- Job: holds a hand-cranked cherry stoner to a table and forms the crank's half (y < 0) of its head, with one fruit channel.
- Datum: x from the clamp screw's axis, y from the head's joint, z from a level 107.5 mm below the table's top face.
- Table: 10 to 40 mm thick, edge at x = −16.
- Screw: 3/8-16 UNC, vertical, with a 31 mm pad that must drop to z = 60.
- Disc: 100 mm across, 4 mm web at y = 0, axle at x 98, z 221; trunnion 11.9 mm, shoulder at y = −22.35.
- Cheek: closes the joint; its tab covers the leg above z = 233. Two 4 mm rivets at (33.5, 256) and (162, 238.5).
- Fruit to 25 mm; stones 6 to 10 mm leave by a spout near x = 195.
- Loads: 1,700 N clamping; in a jam, up to 430 N at the bearing.
- Wet, acid juice; 20,000 a year.

Clamp, leg and half-head are one grey-iron sand casting, so the clamp's pull crosses no joint. It is moulded on its side over one core, with draft from the joint.

The leg curves back round the table's edge and then leans in over the dishes. Its 5 mm web has a bead behind and a 22 mm flange on the inner edge, where clamping pulls hardest. The jaw is milled flat at z = 107.5 over 37.5 mm, with a 6 mm radius at its root; the moment there is 1,700 × 16 = 27 N m. The boss is 25.5 mm long and ends at z = 60.

In the head, the channel narrows past the axle to a vee. Its slit is 4.5 mm from the disc's web, so a 6 mm stone stays in. A hollow bridge lets flesh fall and carries the 12 mm bore. The thrust face at 22.5 mm leaves the disc 0.15 mm. Opposite the cheek's tab the leg stops at z = 231.5, 1.5 mm short of it.

The part in FreeCAD (millimetres):

```python
"""Standard. Clamp, leg and the crank's half of the head, in one casting."""

import FreeCAD as App
import Part
from FreeCAD import Vector
from math import cos, hypot, radians, sin, tan

DRAFT, BLEND = 2, 3.5
WALL = 4.2
PAST = 1  # lofts begin this far behind the joint and are trimmed to it
LEG = [  # from the back to the inner edge; web, bead, flange
    (-2, 36.5, -2, 59, 8, 8.5, 9), (-17, 33, -12, 59.5, 3, 5, 9.5), (-33, 32, -17.5, 60.5, 2.5, 4.5, 10.5),
    (-48.5, 37.5, -21, 63.5, 2.5, 4.5, 11), (-58.5, 54, -22.5, 70, 2.5, 4.5, 11), (-60, 76, -22.5, 82, 2.5, 4.5, 11),
    (-60, 100, -22.5, 100, 2.5, 4.5, 11), (-58, 123, -21.5, 120, 2.5, 4.5, 11), (-51.5, 147, -17.5, 139, 2.5, 4.5, 10.5),
    (-38.5, 172, -8.5, 158, 2.5, 4.5, 10), (-21.5, 191.5, 3, 173, 2.5, 4.5, 10), (-4.5, 207.5, 17, 189.5, 2.5, 4.5, 10),
    (9, 222, 31.5, 206, 3, 5, 10), (17.5, 237.5, 41.5, 225, 4.5, 6.5, 10.5), (21.5, 256, 46, 245, 6, 8, 11),
    (21, 278, 47.5, 266, 6, 8, 11)]
BEAD_WIDTH, FLANGE_WIDTH = 10, 9  # each with its root radius
JAW = [(-24.5, 104, -24.5, 123.5, 9), (-19, 105, -19, 119.5, 12.5), (-11, 105.5, -11, 117.5, 15.5), (-2, 105.5, -2, 116, 16),
       (7, 105.5, 7, 114.5, 15), (14, 105.5, 14, 113, 12), (19, 105.5, 19, 112, 7.5), (21.5, 105.5, 21.5, 111, 2)]  # as cast
SOLE, SOLE_FROM, SOLE_R = 107.5, -16, 6  # the jaw's milled flat; its root has the cutter's radius
SPUR = [(24, 203, 32, 212, 8.5), (29.5, 197, 34.5, 201, 8.5), (33, 189, 38, 192, 7.5), (36.5, 183, 41.5, 185.5, 5.5),
        (39.5, 178, 43, 180, 2.5)]
GUSSET, GUSSET_HALF = [(15, 192), (28, 190), (36, 187), (29, 206)], 2.5  # between spur and leg
GUSSET_R = 0.1  # of its inner corner
TROUGH = [  # hopper, cone, waist and spout, from floor to roof; last, how far the floor is a vee (1) and not round (0)
    (1, 302, 101.5, 295.5, 45, 0), (2.5, 291, 101, 284.5, 44, 0), (7, 282, 101, 277.5, 42, 0), (21, 273, 103.5, 273, 39, 0),
    (43, 259.5, 108.5, 268.5, 35.5, 0), (64.5, 246.5, 114.5, 263, 32, 0), (86, 236.5, 121.5, 256.5, 28.5, 0.1), (106, 226, 129.5, 247.5, 23.5, 0.7),
    (126, 215, 141, 237.5, 19, 1), (145, 208.5, 157.5, 230, 18.5, 0.4), (160, 201, 174, 225, 14.5, 0), (178, 190.5, 193, 216.5, 12, 0),
    (201, 176.5, 216, 202.5, 11.5, 0)]
HOPPER_FULL = (0.64, 0.56)  # how full the sections are at floor and roof; an ellipse is 0.55
VEE_LEANER, VEE_HIGHER = 0.3, 0.1  # a vee's floor is so much less full, and its widest line so much higher
BRIDGE = [(43, 238, 43, 266, 7.5), (52, 236.5, 52, 265, 11.5), (62, 233.5, 62, 263, 17.5), (74, 229, 74, 260, 23.5),
          (86, 219, 86, 254, 26.5), (98, 213, 98, 247, 27), (110, 213, 110, 241, 25), (122, 214, 122, 235, 20),
          (136, 216, 136, 230, 9)]
FLESH_WAY = [(53, 195, 53, 246, 4.5), (63, 195, 63, 246, 12.5), (75, 195, 75, 242.5, 18.5), (87, 195, 87, 238, 20),
             (98, 195, 98, 233.5, 20), (110, 195, 110, 228, 19), (121, 195, 121, 223, 16.5), (131, 195, 131, 218.5, 14),
             (141, 195, 141, 213, 9)]  # from the channel's lip down through the bridge
RIM = [(-10, 289), (125, 279.5)]
SPOUT_ROOT, SPOUT_NOSE, SPOUT_LIP, NOSE_R = (163, 224.5), (198.5, 198), (187, 178), 8
AXLE = (98, 221)
SLOPE = 30  # of the channel
HOOD_R, HOOD_HALF, HOOD_FOOT = 58.5, 9.5, 22
SLOT_R, SLOT_HALF = 53, 5.5
SLIT_FROM, SLIT_HALF = -20, 6.5  # the slot is wider at the channel's lip, 4.5 from the web: flesh passes, no stone does
TEAR_END = (22, 26, 12.5)  # of the tearing rib's edge: along the channel, above the axle and out from the joint
TEAR_RAMP, TEAR_LENGTH, TEAR_HEIGHT, TEAR_BEVEL, TEAR_LAND = 21, 45, 5, 30, 0.6
BEARING_D, BEARING_END = 18, 34.5
BORE, THRUST_D, THRUST_AT = 12, 20, 22.5
LAP = 231.5  # the cheek's tab lies in the leg above this height
RIVETS = [(33.5, 256), (162, 238.5)]
RIVET_D, RIVET_HOLE, RIVET_SEAT = 4, 4.1, 7
EAR_R, EAR_WAY, EAR_FLARE, EAR_LENGTH = 8, 44, 23, 38
BOSS_D, BOSS_LOW, BOSS_HIGH = 19, 34.5, 60
THREAD = 9.525
LEAN = tan(radians(DRAFT))
UPRIGHT = App.Rotation(Vector(1, 0, 0), 90)
JOINT = App.Placement(Vector(0, 0, 0), UPRIGHT)  # z toward the crank
BEHIND = App.Placement(Vector(0, PAST, 0), UPRIGHT)
CHANNEL = App.Placement(Vector(AXLE[0], 0, AXLE[1]), App.Rotation(Vector(0, 1, 0), SLOPE) * UPRIGHT)  # x down the channel, z toward the crank


def clean(body):
    """The body with its split faces and edges merged."""
    unify = Part.ShapeUpgrade.UnifySameDomain(body, True, True, True)
    unify.build()
    return unify.shape()


def placed(body, place):
    """The body, moved to a placement."""
    body.Placement = place
    return body


def finer(rows):
    """The rows, with one more on the curve between each two, so that a loft keeps close to them."""
    first, last = ([2 * p - q for p, q in zip(*pair)] for pair in (rows[:2], rows[:-3:-1]))
    out = [rows[0]]
    for four in zip([first, *rows], rows, rows[1:], [*rows[2:], last]):
        out += [[(9 * (b + c) - a - d) / 16 for a, b, c, d in zip(*four)], four[2]]
    return out


def across(x0, z0, x1, z1):
    """The start of a row, its direction and its length."""
    way = Vector(x1 - x0, 0, z1 - z0)
    length = way.Length
    return Vector(x0, PAST, z0), way.normalize(), length


def section(start, way, *curves):
    """The wire across a row, of lines with two points and Bezier curves with four."""
    edges = []
    for curve in curves:
        points = [start + way * along + Vector(0, -out, 0) for along, out in curve]
        if len(points) == 2:
            edges.append(Part.makeLine(*points))
        else:
            bezier = Part.BezierCurve()
            bezier.setPoles(points)
            edges.append(bezier.toShape())
    return Part.Wire(edges)


def flank(foot, crest, high, full):
    """The points of a curve that leaves the joint with draft and arrives level on the crest."""
    lean = full * high * LEAN * (1 if crest > foot else -1)
    return [(foot, 0), (foot + lean, full * high), (crest + (foot - crest) * full, high), (crest, high)]


def beyond(body, place):
    """What of a body lies on the side that the placement's z points to."""
    return clean(body.common(placed(Part.makeBox(1000, 1000, 1000, Vector(-500, -500, 0)), place)))


def loft(sections):
    """The loft through sections, trimmed to the joint."""
    return beyond(Part.makeLoft(sections, True, False, False, 8), JOINT)


def swell(rows, full=(0.58, 0.58), crest=0.5):
    """A rounded body through rows, on the crank's side of the joint."""
    sections = []
    for *ends, half, vee in finer([(*row, 0)[:6] for row in rows]):
        start, way, length = across(*ends)
        widest = (crest + vee * VEE_HIGHER) * length
        sections.append(
            section(
                start,
                way,
                [(0, 0), (length, 0)],
                flank(length, widest, half + PAST, full[1]),
                flank(0, widest, half + PAST, full[0] - vee * VEE_LEANER)[::-1],
            )
        )
    return loft(sections)


def inside(rows):
    """The rows of the room that one wall's thickness leaves in a body."""
    room = []
    up = Vector(0, 0, 1)
    for before, row, after in zip([rows[0], *rows], rows, [*rows[1:], rows[-1]]):
        floor, roof = (Vector(after[k] - before[k], after[k + 1] - before[k + 1], 0) for k in (0, 2))
        low = Vector(row[0], row[1], 0) + up.cross(floor) * (WALL / floor.Length)
        high = Vector(row[2], row[3], 0) - up.cross(roof) * (WALL / roof.Length)
        step = (floor + roof).cross((high - low).normalize()).Length / 2
        room.append((low.x, low.y, high.x, high.y, row[4] - WALL * hypot(1, (after[4] - before[4]) / step), row[5]))
    return room


def blend(body, feature, radius):
    """The body joined with a feature, and the edges along which they met rounded, but for those on the joint."""
    old = Part.makeCompound([edge for edge in body.Edges + feature.Edges if not edge.Degenerated])

    def seam(edge):
        if edge.Degenerated:
            return False
        middle = edge.valueAt(edge.getParameterByLength(edge.Length / 2))
        return middle.y < -0.01 and Part.Vertex(middle).distToShape(old)[0] > 0.001

    joined = clean(body.fuse(feature))
    return clean(joined.makeFillet(radius, [edge for edge in joined.Edges if seam(edge)]))


def drafted(corners, high, radius=0):
    """A body with draft on a polygon, its first corner rounded; the radius of an inner corner is negative."""
    up = Vector(0, 0, 1)
    corners = [Vector(corner[0], corner[1], 0) for corner in corners]
    after = [up.cross((q - p).normalize()) for p, q in zip(corners, corners[1:] + corners[:1])]  # the sides' inward normals
    before = after[-1:] + after[:-1]
    miters = [(a + b) * (1 / (1 + a.dot(b))) for a, b in zip(before, after)]
    centre = corners[0] + miters[0] * radius
    sections = []
    for level, inset in ((0, 0), (high, high * LEAN)):
        ring = [corner + miter * inset + up * level for corner, miter in zip(corners, miters)]
        ring.append(ring[0])
        arc = []
        if radius:
            ways = (before[0], (before[0] + after[0]).normalize(), after[0])
            enter, middle, leave = (centre + up * level - way * (radius - inset) for way in ways)
            ring[0], ring[-1] = leave, enter
            arc = [Part.Arc(enter, middle, leave).toShape()]
        sections.append(Part.Wire(Part.makePolygon(ring).Edges + arc))
    return Part.makeLoft(sections, True, True)


def rounded(body, radius):
    """The body with the edges of its upper end rounded."""
    high = max(vertex.Z for vertex in body.Vertexes)
    return body.makeFillet(
        radius, [edge for edge in body.Edges if all(vertex.Z > high - 0.01 for vertex in edge.Vertexes)]
    )


def disc(radius, high, rounding, draft=DRAFT):
    """A disc about the axle, from the joint toward the crank, with its outer edge rounded."""
    return placed(rounded(Part.makeCone(radius, radius - high * tan(radians(draft)), high), rounding), CHANNEL)


def half_leg():
    """The crank's side of the leg, with its jaw, spur and screw boss."""
    sections = []
    for *ends, web, bead, flange in finer(LEG):
        start, way, width = across(*ends)
        web, bead, flange = web + PAST, bead + PAST, flange + PAST
        root, edge = width - FLANGE_WIDTH, width - 2.5
        sections.append(
            section(
                start,
                way,
                [(0, 0), (width, 0)],
                flank(width, edge, flange, 0.85),
                [(edge, flange), (edge - 4, flange), (root + 5.5, web), (root, web)],
                [(root, web), (BEAD_WIDTH, web)],
                [(BEAD_WIDTH, web), (6.5, web), (7, bead), (4, bead)],
                flank(0, 4, bead, 0.7)[::-1],
            )
        )
    leg = loft(sections)
    leg = blend(leg, swell(JAW, (0.9, 0.72), 0.42), BLEND - 1)
    leg = blend(leg, swell(SPUR, (0.8, 0.8)), BLEND - 1)
    gusset = placed(rounded(drafted(GUSSET[1:] + GUSSET[:1], GUSSET_HALF, -GUSSET_R), 1.5), JOINT)
    leg = blend(leg, gusset, BLEND - 1.5)
    boss = placed(  # screw boss, with draft on its ends
        drafted([(-BOSS_D, BOSS_LOW), (BOSS_D, BOSS_LOW), (BOSS_D, BOSS_HIGH), (-BOSS_D, BOSS_HIGH)], BOSS_D), JOINT
    ).common(Part.makeCylinder(BOSS_D / 2, 2 * BOSS_HIGH))
    return clean(leg.fuse(boss))


def half_head():
    """The crank's side of the head, still solid."""
    head = blend(swell(TROUGH, HOPPER_FULL), swell(BRIDGE, (0.9, 0.6), 0.3), BLEND)
    foot = CHANNEL * App.Placement(Vector(0, HOOD_FOOT, 0), App.Rotation(Vector(1, 0, 0), -90))
    head = blend(head, beyond(disc(HOOD_R, HOOD_HALF, WALL), foot), BLEND)

    # the hopper's rim, and the spout's open top and end
    hopper = drafted(
        [(RIM[0][0], SPOUT_LIP[1]), (SPOUT_ROOT[0], SPOUT_LIP[1]), (SPOUT_ROOT[0], RIM[1][1]), *RIM[::-1]], 50
    )
    x, z = (2 * root - nose for root, nose in zip(SPOUT_ROOT, SPOUT_NOSE))  # the spout's top, carried on into the hopper
    spout = drafted([SPOUT_NOSE, (x, z), (x, SPOUT_LIP[1]), SPOUT_LIP], 50, NOSE_R)
    head = clean(head.common(clean(placed(hopper, BEHIND).fuse(placed(spout, BEHIND)))))

    apex = Vector(*RIVETS[1], 0) + polar(EAR_R / sin(radians(EAR_FLARE)), EAR_WAY)
    outline = [apex, *(apex - polar(EAR_LENGTH, EAR_WAY + side * EAR_FLARE) for side in (-1, 1))]
    ear = placed(rounded(drafted(outline, RIVET_SEAT, EAR_R), 2), JOINT)
    seat = Part.makeCone(  # seat for the rivet's head
        RIVET_D + 2,
        RIVET_D + 2 - RIVET_SEAT * tan(radians(10)),
        RIVET_SEAT,
        Vector(RIVETS[0][0], 0, RIVETS[0][1]),
        Vector(0, -1, 0),
    )
    bearing = disc(BEARING_D / 2 + BEARING_END * LEAN, BEARING_END, 1)
    return blend(clean(clean(head.fuse(ear)).fuse(seat)), bearing, BLEND - 1)


def half_hollow():
    """What the core leaves free: hopper, channel, spout, the disc's slot and the way out for the flesh."""
    ramp = CHANNEL * App.Placement(Vector(*TEAR_END), App.Rotation(Vector(0, 1, 0), TEAR_RAMP))
    land, base = TEAR_LAND / 2, TEAR_LAND / 2 + TEAR_HEIGHT * tan(radians(TEAR_BEVEL))
    profile = [(-land, 0), (land, 0), (base, TEAR_HEIGHT), (-base, TEAR_HEIGHT), (-land, 0)]
    rib = placed(  # tearing rib
        Part.Face(Part.makePolygon([Vector(0, y, z) for y, z in profile])).extrude(Vector(-TEAR_LENGTH, 0, 0)), ramp
    )
    lean, end = SLIT_HALF * LEAN, SLIT_FROM + 2 * SLOT_R
    sides = Part.makeWedge(
        SLIT_FROM, 0, -HOOD_FOOT, -HOOD_FOOT + lean, SLIT_FROM + lean, end, SLIT_HALF, 0, -lean, end - lean
    )
    slit = placed(Part.makeCone(SLOT_R - 2, SLOT_R - 2 - lean, SLIT_HALF), CHANNEL)  # slit for the flesh
    slit = slit.common(placed(sides, CHANNEL * JOINT))
    hollow = clean(swell(inside(TROUGH), HOPPER_FULL).cut(rib))
    for room in (
        swell(FLESH_WAY, (0.8, 0.75), 0.5),
        disc(SLOT_R, SLOT_HALF, 2),
        slit,
        disc(THRUST_D / 2 + 1.7, THRUST_AT - 1.6, 2, 2 * DRAFT),  # room for the disc's hub
    ):
        hollow = clean(hollow.fuse(room))
    return hollow


def machined_half(leg):
    """One half of the head on its piece of leg, with its bearing and rivet holes."""
    half = clean(half_head().fuse(leg))
    half = clean(half.cut(half_hollow()))
    half = clean(half.cut(placed(Part.makeCylinder(BORE / 2, 2 * BEARING_END), CHANNEL)))
    half = clean(half.cut(placed(Part.makeCylinder(THRUST_D / 2, THRUST_AT), CHANNEL)))
    for x, z in RIVETS:
        hole = Part.makeCylinder(RIVET_HOLE / 2, 4 * RIVET_SEAT, Vector(x, 2 * RIVET_SEAT, z), Vector(0, -1, 0))
        half = clean(half.cut(hole))
    return half


def polar(radius, angle):
    return Vector(radius * cos(radians(angle)), radius * sin(radians(angle)), 0)


leg = half_leg()
lap = beyond(leg, App.Placement(Vector(0, 0, LAP), App.Rotation(Vector(1, 0, 0), 180 + DRAFT)))  # the leg below the lap
sole_end = JAW[-1][0] + SOLE_R
low, high = Vector(SOLE_FROM, -BOSS_D, SOLE - 2 * SOLE_R), Vector(SOLE_FROM, -BOSS_D, SOLE)
sole = Part.Face(  # the jaw's sole
    Part.Wire(
        Part.makePolygon([low, Vector(sole_end, low.y, low.z), Vector(sole_end, high.y, high.z), high]).Edges
        + [Part.Arc(high, Vector(SOLE_FROM - SOLE_R, -BOSS_D, SOLE - SOLE_R), low).toShape()]
    )
).extrude(Vector(0, 2 * BOSS_D, 0))
thread = Part.makeCylinder(THREAD / 2, BOSS_HIGH - BOSS_LOW + 1, Vector(0, 0, BOSS_LOW - 1))

result = clean(machined_half(leg).fuse(lap.mirror(Vector(0, 0, 0), Vector(0, 1, 0))))
result = clean(clean(result.cut(sole)).cut(thread))
Part.show(result)
```
